A flute body ends in a bare tenon, over which the foot joint slides. This part tells the foot joint where to stop.

- **Datum:** the tenon end of the body tube.
- **Body tube:** nickel silver, 19.8 mm outside. The last 10 mm is the tenon, ground to 19.78 mm, so the tube itself has no useful shoulder.
- **Foot joint:** its socket is 19.81 mm across inside and must stop 10 mm from the datum.
- **Room:** the flange of a key post begins 11.9 mm from the datum.
- **Load:** a hand push of about 50 N along the tube.
- **Environment:** breath, sweat and polishing.
- **Quantity:** 1,000 a year, one per flute.

The step from tube to tenon is only 0.01 mm a side, so a separate ring has to be the stop. Between the tenon and the post's flange there is 1.9 mm; the ring is 1.8 mm long.

It is turned from nickel silver tube and soldered on, with a bore of 19.84 mm that leaves 0.04 mm on the diameter for solder. The joint covers π × 19.8 × 1.8 = 112 mm², so a 50 N push shears it by less than 0.5 MPa.

The outside is a single bead, 21.4 mm at its crown and 20.8 mm at its ends. That leaves a flat end face almost 0.5 mm high for the foot joint's socket to land on, while the rounded crown has no sharp edge to catch a cloth or a finger.

CAD program (CadQuery, mm):

```python
"""Tenon ring.

Z runs along the tube toward its tenon end. z = 0 lies 11.8 mm from that end, and the face that stops the foot joint, at z = 1.8, lies 10 mm from it.
"""

import cadquery as cq

TUBE_D = 19.8
TENON_RING_L = 1.8
TENON_RING_D = 21.4
SEAM = 0.04  # room for solder, on the diameter

bore = TUBE_D + SEAM
outside = TENON_RING_D
length = TENON_RING_L
sag = 0.3

root = outside / 2 - sag

result = (
    cq.Workplane("XZ")
    .moveTo(root, 0)
    .threePointArc((outside / 2, length / 2), (root, length))
    .lineTo(bore / 2, length)
    .lineTo(bore / 2, 0)
    .close()
    .revolve(360, (0, 0, 0), (0, 1, 0))
)
```
